Children change this toy's limbs by hand, and four small caps per toy keep the limbs on their pins: 400,000 a year. Each pin is acetal or ABS, 4.3 mm across and hollow. Depths run from the pin's end. The bore narrows from 2.5 to 2.4 mm, then steps out to 3.2 mm at 6.8 mm depth; a wall may lie 8.1 mm down. The limb's eye or slot is 4.7 mm wide, in a ring 7 mm across, and ends 0.3 mm below the pin's end. While the toy runs, the limb pulls outward with up to 0.6 N. The cap must hold against that, yet go on and come off with a child's fingers, many times, without a tool.

Repeated snapping calls for a springy, slippery plastic, so the knob is moulded in acetal.

The stem is 2.35 mm across and slit into two legs, each with a barb. The barbs measure 3 mm over their crests and the bore 2.4 mm. A full-width barb would have to close too far, so each is only 1.1 mm wide. The throat then presses it in by 0.33 mm, and the slit allows 0.41 mm.

Backs sloped at 50° let the barbs slip out when pulled. Closing one leg by 0.33 mm takes 1.3 to 1.8 N, and at a friction of 0.2 the slope turns that into 1.84 times as much pull. For two barbs I expect 5 to 7 N, well above the limb's 0.6 N; this needs a test. The stem is 7.85 mm long and stops short of the wall behind.

The head is 9.8 mm across, so it covers the limb's ring. Eight flutes and a 1.5 mm fin across the end give small fingers a hold. The head is hollow round the fin, which avoids a thick lump that would sink. Two slides form the stem.

CAD program (CadQuery, mm):

```python
"""Knob."""

from math import radians, tan
import cadquery as cq

DRAFT = 0.7
WALL = 1.4
RIB = 1.0
LEAD = 0.3
END_PLAY = 0.2
SLIP = 0.05
BARB, BARB_RAMP, BARB_BACK = 0.3, 0.8, 0.25  # a catch's height, and the lengths of its lead-in and its back slope
PIN_BORE = 2.4
KNOB_D, KNOB_L, KNOB_SHOULDER, KNOB_TAPER, KNOB_HOLLOW = 9.8, 4.5, 1.3, 0.98, 6.2
KNOB_FLUTES, FLUTE_R, FLUTE_DEPTH, FLUTE_BLEND = 8, 1.4, 0.7, 0.6
FIN_T, FIN_TOP, FIN_R = 1.5, 6.9, 0.5
STEM_CATCH, STEM_ROOT, BARB_W = 6.8, 2.4, 1.1  # a knob's stem: its length to the barbs, its solid root and the barbs' width
STEM_SLIT, SLIT_MOUTH = 0.75, 1.1  # the slit between its legs, and between their tips
STEM_D, STEM_L = PIN_BORE - SLIP, STEM_CATCH + BARB_BACK + BARB_RAMP
SLOPE = tan(radians(DRAFT))


def cone(d_start, d_end, start, end):
    """A cone along Z."""
    return cq.Solid.makeCone(
        d_start / 2, d_end / 2, abs(end - start), cq.Vector(0, 0, start), cq.Vector(0, 0, end - start)
    )


def make_knob():
    star = (
        cq.Sketch()
        .circle(KNOB_D / 2)
        .parray(KNOB_D / 2 - FLUTE_DEPTH + FLUTE_R, 180 / KNOB_FLUTES, 360, KNOB_FLUTES)
        .circle(FLUTE_R, mode="s")
        .reset()
        .vertices()
        .filter(lambda v: abs(v.Center().y) > 0.1)
        .fillet(FLUTE_BLEND)
        .reset()
        .faces()
        .val()
        .outerWire()
    )
    top = star.scale(KNOB_TAPER).translate(cq.Vector(0, 0, KNOB_L))
    envelope = (
        cq.Workplane("XY")
        .circle(KNOB_D / 2 + END_PLAY)
        .extrude(KNOB_L)
        .faces(">Z")
        .edges()
        .fillet(KNOB_SHOULDER)
    )
    knob = (
        cq.Workplane(obj=cq.Solid.makeLoft([star, top]))
        .intersect(envelope)
        .cut(cq.Workplane(obj=cone(KNOB_HOLLOW + 2 * SLOPE * (KNOB_L - WALL), KNOB_HOLLOW, KNOB_L, WALL)))
    )

    # Fin across the hollow end
    width = KNOB_HOLLOW + 2 * END_PLAY
    fin = (
        cq.Workplane("XZ")
        .moveTo(-width / 2, RIB)
        .lineTo(width / 2, RIB)
        .lineTo(width / 2, FIN_TOP - width / 2)
        .threePointArc((0, FIN_TOP), (-width / 2, FIN_TOP - width / 2))
        .close()
        .extrude(FIN_T, both=True)
        .intersect(
            cq.Workplane("XY", origin=(0, 0, RIB)).rect(2 * KNOB_D, FIN_T).extrude(FIN_TOP, taper=DRAFT)
        )
        .edges()
        .filter(lambda e: e.Center().z > RIB + 0.1 and abs(e.Center().y) > 0.1)
        .fillet(FIN_R)
    )

    # Slit stem with two narrow barbs. The pin's throat presses each barb in by 0.33 of a possible 0.41; their 50 degree backs let go when pulled
    crest, barb_d = BARB_RAMP - STEM_L, PIN_BORE + 2 * BARB
    slit_end = -STEM_ROOT - STEM_SLIT / 2
    slit = (
        cq.Workplane("XZ")
        .moveTo(-SLIT_MOUTH / 2, -STEM_L)
        .lineTo(-STEM_SLIT / 2, -STEM_CATCH)
        .lineTo(-STEM_SLIT / 2, slit_end)
        .threePointArc((0, -STEM_ROOT), (STEM_SLIT / 2, slit_end))
        .lineTo(STEM_SLIT / 2, -STEM_CATCH)
        .lineTo(SLIT_MOUTH / 2, -STEM_L)
        .close()
        .extrude(PIN_BORE, both=True)
    )
    stem = (
        cq.Workplane(obj=cone(PIN_BORE - BARB, barb_d, crest + 1.5 * BARB_BACK, crest))
        .union(cq.Workplane(obj=cone(barb_d, STEM_D - 2 * END_PLAY, crest, -STEM_L)))
        .intersect(cq.Workplane("XY").box(2 * barb_d, BARB_W, 3 * STEM_L))
        .union(cq.Workplane("XY").circle(STEM_D / 2).extrude(crest - BARB_RAMP / 2))
        .union(cq.Workplane(obj=cone(STEM_D, STEM_D - 2 * LEAD, crest - BARB_RAMP / 2, -STEM_L)))
        .cut(slit)
    )
    return knob.union(fin).union(stem)


result = make_knob()
```
